This is the main structural plate of a small four-rotor camera aircraft; everything else stands on it or hangs from it. Datum: the middle of the four rotor axes, x across, y aft.

- Motors: axes at (±56.8, ±45), four M2 screws on a 12 mm circle, and a 5.5 mm hole for the shaft's clip.
- Ducts: three M2 screws each, 39.5 mm from the rotor axis. One is straight outboard, on a line 32.5 degrees from the x axis; two are 11 degrees either side of the inboard line. Motor leads run inboard between those two.
- Posts: M3 screws from below at (±11, -70.7) and (±7, 49.7).
- Boards: M2 on a 20 mm square at the datum.
- An antenna seat drops behind the tail at y = 54.3.

Loads upward: 4.5 N per motor in flight, 54 N under one motor in a bad landing, 27 N at one outboard duct screw. Mass is critical. We need 500 a year.

Bending of the arms in a crash decides this plate. I take 3 mm 7075-T6, yielding at about 500 MPa, routed to outline, tumbled and anodised black.

Each motor pad has a 6 mm arm to the body, a 4.8 mm link to its neighbour fore or aft, and a 3.2 mm strut to the outboard duct screw. At its root the strut sees 27 N × 28.5 mm / 4.8 mm³ = 160 MPa.

To save mass, the body is windowed and the underside has pockets 2.2 mm deep, leaving a 0.8 mm skin. Edges, pads and screw seats keep full thickness. In the pocketed arm the duct load gives 27 × 50 / 4.8 = 281 MPa with the link ignored, so the pockets are affordable.

Screw holes are plain clearance, 2.2 mm for M2 and 3.2 mm for M3, because all threads are in the neighbours. The pockets, holes and windows are cut before the outline, while the sheet still holds the part.

The part in FreeCAD (millimetres):

```python
"""Base plate."""

import FreeCAD as App
import Part
from FreeCAD import Vector
from math import cos, pi, radians, sin, sqrt, tan

WHEELBASE = 145
ROTOR_Y = 45
ROTOR_X = sqrt((WHEELBASE / 2) ** 2 - ROTOR_Y**2)
ARM_ANGLE = 32.5  # of each arm, from the cross axis
CORNERS = [(-1, -1), (1, -1), (1, 1), (-1, 1)]
BASE_T = 3
FRONT_X, FRONT_Y = 11, -70.7
REAR_X, REAR_Y = 7, 49.7
FRONT_POSTS = [(-FRONT_X, FRONT_Y), (FRONT_X, FRONT_Y)]
REAR_POSTS = [(-REAR_X, REAR_Y), (REAR_X, REAR_Y)]
M3_CLEAR = 3.2
M2_CLEAR = 2.2
BOSS_CIRCLE_R = 39.5
BOSS_ANGLES = (0, 169, 191)
MOTOR_PCD, MOTOR_RELIEF = 12, 5.5  # motor face of sizes 1306 to 1506: four M2 on a 12 mm circle
STACK_PITCH = 20  # standard 20 x 20 board stack, M2 holes
ARM_W, STRUT_W, EAR_R = 6, 3.2, 2.3
FRONT_ARM_L, REAR_ARM_L, ARM_INNER_L, ARM_CROTCH = 29, 31, 34, 5.7  # from the rotor axis to the corners of an arm's edges
PAD_EDGE = [(-10.3, ARM_W / 2, 2), (-4.8, 7, EAR_R), (0, 5.3, 5), (4.8, 7, EAR_R), (11, STRUT_W / 2, 2)]  # along and across the arm
STRUT_END = [(BOSS_CIRCLE_R - 4.6, STRUT_W / 2, 4), (BOSS_CIRCLE_R, EAR_R, EAR_R), (BOSS_CIRCLE_R + EAR_R, EAR_R - 0.2, 2)]
PAD_WINDOW = [(5, -3, 0.8), (10.6, 0, 0.8), (5, 3, 0.8)]
LINK_W, LINK_KNEE_X, LINK_KNEE_Y, LINK_MIDDLE_X, LINK_ROOT = 4.8, 53.1, 11.5, 49.4, (58.7, 40.9, 2)
WAIST_X, NOSE_X, TAIL_X, TAIL_Y = 14, 15.7, 11, 54
NOSE_EDGE = [(0, -73.2, 0), (6, -72.8, 1.2), (7.8, -74.7, 1.2), (11.5, -74.4, 4), (16.7, -70.8, 1), (NOSE_X, -67.5, 3), (NOSE_X, -43.5, 12)]
WAIST_EDGE = [(30.9, 15.4, EAR_R), (19, 16.8, 5), (WAIST_X + 0.8, 10.5, 4), (WAIST_X + 0.8, 8.4, 1.2), (WAIST_X, 7.2, 1.2)]
TAIL_EDGE = [(TAIL_X, 39.5, 8), (TAIL_X, TAIL_Y, 4), (0, TAIL_Y, 0)]
BAY_WINDOW = (10.4, 14, 2)
TIE_SLOT_X, TIE_SLOT = 10, (6.5, 2.6)
VENT_X, VENT_Y, VENT = 3, 37, (9.4, 3)
BAY_TRIANGLE = [(1, 14.5, 1.2), (11.5, 14.5, 1.2), (6.2, 34, 1.6)]
BASE_WINDOWS = [
    [(4.2, -52, 0.9), (11.8, -38.5, 1), (11.8, -57, 1)],
    [(1.8, -55.5, 1.5), (5.2, -55.8, 1.5), (7.6, -59.4, 1.2), (1.8, -59.9, 1.2)],
    [(1.8, -62.5, 1.2), (12, -60.8, 1.2), (12, -66.6, 1.2), (1.8, -68.5, 1.2)],
    [(15, -40.8, 1), (20, -36.8, 5), (26.6, -33.8, 1), (28, -30.2, 1), (23.2, -30.2, 0.9), (22.4, -33.1, 2.2), (17.5, -33.1, 2.2),
     (17.5, -27.6, 1.1), (15, -27.6, 1.1)],
    [(21.3, 25, 1), (21.3, 27.9, 1), (17.5, 28.2, 2), (17.3, 32.6, 1.2), (13.8, 32.6, 1.2), (13.8, 22.8, 1.5)],
]
POCKET_DEPTH, CHANNEL_W, CHANNEL_END = 2.2, 2.8, (55.5, 34)
NOSE_POCKET = [(6, -70.6, 2), (11, -65.4, 2), (11, -44.6, 2)]
VENT_POCKET = [(9.5, 33.4, 2), (9.5, 40.6, 2)]
BAY_POCKET = [(9, 13.4, 2), (13, 17.6, 2), (12.4, 28, 2)]
STACK_POCKET = [(6.4, 10, 2), (TIE_SLOT_X + 0.6, 5.8, 2)]
TAIL_POCKET = [(3.6, 44.6, 2), (3.6, 52.6, 2)]
WING_POCKET = [(17, -17.6, 1.2), (25, -17.6, 1.2), (26.6, -23.4, 1.2), (17, -22, 1.2)]
ARM_POCKET = [(-21, 1.3, 1.2), (-9.5, 1.7, 1.2), (-9.5, -1.7, 1.2), (-21, -1.3, 1.2)]  # along and across the arm


def outline(corners, z=0):
    """A face from corners (x, y, radius)."""
    points = [Vector(c[0], c[1], z) for c in corners]
    arcs = []
    for i, point in enumerate(points):
        radius = corners[i][2]
        back = (points[i - 1] - point).normalize()
        ahead = (points[(i + 1) % len(points)] - point).normalize()
        half_angle = back.getAngle(ahead) / 2
        reach = radius / tan(half_angle)
        middle = (back + ahead).normalize() * (radius / sin(half_angle) - radius)
        arcs.append((point + back * reach, point + middle, point + ahead * reach))
    edges = []
    for i, (start, middle, end) in enumerate(arcs):
        edges.append(Part.Arc(start, middle, end).toShape())
        edges.append(Part.LineSegment(end, arcs[(i + 1) % len(arcs)][0]).toShape())
    return Part.Face(Part.Wire(edges))


def slot(x, y, length, width, z=0):
    """A face with round ends, lengthwise along y."""
    r = width / 2
    h = length / 2 - r
    return Part.Face(Part.Wire([
        Part.LineSegment(Vector(x + r, y - h, z), Vector(x + r, y + h, z)).toShape(),
        Part.Arc(Vector(x + r, y + h, z), Vector(x, y + h + r, z), Vector(x - r, y + h, z)).toShape(),
        Part.LineSegment(Vector(x - r, y + h, z), Vector(x - r, y - h, z)).toShape(),
        Part.Arc(Vector(x - r, y - h, z), Vector(x, y - h - r, z), Vector(x + r, y - h, z)).toShape(),
    ]))


def hole(x, y, diameter):
    return Part.makeCylinder(diameter / 2, BASE_T + 2, Vector(x, y, -1))


def mirrored(corners, x=1, y=1):
    return [(c[0] * x, c[1] * y, c[2]) for c in corners]


def both_sides(half):
    """The whole of an outline that is given for +x, from centre line to centre line."""
    half = [c for c in half if c[0] or c[2]]
    return half + mirrored([c for c in reversed(half) if c[0]], x=-1)


def on_arm(along, across, radius=0):
    """A corner near the rear right rotor: outward along its arm, and across it away from the waist."""
    a = radians(ARM_ANGLE)
    return (ROTOR_X + along * cos(a) - across * sin(a), ROTOR_Y + along * sin(a) + across * cos(a), radius)


def rotor_seat(side, end):
    """A rotor's axis, with x pointing outward along its arm."""
    turn = end * ARM_ANGLE if side > 0 else 180 - end * ARM_ANGLE
    return App.Placement(Vector(side * ROTOR_X, end * ROTOR_Y, 0), App.Rotation(Vector(0, 0, 1), turn))


def boss_places():
    return [Vector(BOSS_CIRCLE_R * cos(radians(a)), BOSS_CIRCLE_R * sin(radians(a)), 0) for a in BOSS_ANGLES]


def motor_screw_places():
    angles = [pi / 4 + pi / 2 * k for k in range(4)]
    return [Vector(MOTOR_PCD / 2 * cos(a), MOTOR_PCD / 2 * sin(a), 0) for a in angles]


def base_pockets():
    """The corners of each pocket in the base plate's underside."""
    link = [(*CHANNEL_END, 1.2), (LINK_KNEE_X, LINK_KNEE_Y, 8)]
    link += [(LINK_MIDDLE_X, 0, 3)] + mirrored(link, y=-1)[::-1]
    channel = [(x + CHANNEL_W / 2, y, r) for x, y, r in link] + [(x - CHANNEL_W / 2, y, r) for x, y, r in reversed(link)]
    arm = [on_arm(*c) for c in ARM_POCKET]
    middle = [NOSE_POCKET, mirrored(VENT_POCKET, y=-1), mirrored(BAY_POCKET, y=-1), STACK_POCKET + mirrored(STACK_POCKET, y=-1)[::-1],
              BAY_POCKET, VENT_POCKET, TAIL_POCKET]
    paired = [WING_POCKET, mirrored(arm, y=-1), channel, arm]
    return [both_sides(half) for half in middle] + [mirrored(corners, x=side) for side in (-1, 1) for corners in paired]


motor_end = [on_arm(*c) for c in PAD_EDGE + STRUT_END + mirrored(PAD_EDGE[3:] + STRUT_END, y=-1)[::-1]]
wing = motor_end + [LINK_ROOT, (LINK_KNEE_X + LINK_W / 2, LINK_KNEE_Y, 8)]
front_wing = mirrored([on_arm(-FRONT_ARM_L, ARM_W / 2, 15)] + wing, y=-1)
rear_wing = wing[::-1] + [on_arm(-REAR_ARM_L, ARM_W / 2, 12)]
edge = NOSE_EDGE + front_wing + [(LINK_MIDDLE_X + LINK_W / 2, 0, 2)] + rear_wing + TAIL_EDGE
bay = [(LINK_KNEE_X - LINK_W / 2, LINK_KNEE_Y, 8), on_arm(-ARM_CROTCH, -ARM_W / 2, 2.8), on_arm(-ARM_INNER_L, -ARM_W / 2, 3)] + WAIST_EDGE
side_window = [(LINK_MIDDLE_X - LINK_W / 2, 0, 4)] + bay + mirrored(bay, y=-1)[::-1]

plate = outline(both_sides(edge)).extrude(Vector(0, 0, BASE_T))

window_corners = [side_window, *BASE_WINDOWS]
for end in (-1, 1):  # the rear vents and triangles repeat the front ones
    window_corners.append(mirrored(BAY_TRIANGLE, y=end))
    window_corners.append(mirrored([on_arm(*c) for c in PAD_WINDOW], y=end))
windows = []
for side in (-1, 1):
    windows += [outline(mirrored(corners, x=side), z=-1) for corners in window_corners]
    windows += [slot(side * VENT_X, end * VENT_Y, *VENT, z=-1) for end in (-1, 1)]
    windows.append(slot(side * TIE_SLOT_X, 0, *TIE_SLOT, z=-1))
bay_w, bay_l, bay_r = BAY_WINDOW
windows.append(outline([(x * bay_w / 2, y * bay_l / 2, bay_r) for x, y in CORNERS], z=-1))
plate = plate.cut([face.extrude(Vector(0, 0, BASE_T + 2)) for face in windows])

pockets = [outline(corners, z=-1) for corners in base_pockets()]
plate = plate.cut([face.extrude(Vector(0, 0, POCKET_DEPTH + 1)) for face in pockets])

holes = []
for corner in CORNERS:
    seat = rotor_seat(*corner)
    holes.append(hole(seat.Base.x, seat.Base.y, MOTOR_RELIEF))
    for place in motor_screw_places() + boss_places():
        p = seat.multVec(place)
        holes.append(hole(p.x, p.y, M2_CLEAR))
holes += [hole(x * STACK_PITCH / 2, y * STACK_PITCH / 2, M2_CLEAR) for x, y in CORNERS]
holes += [hole(x, y, M3_CLEAR) for x, y in FRONT_POSTS + REAR_POSTS]
plate = plate.cut(holes)

result = plate.removeSplitter()
Part.show(result)
```
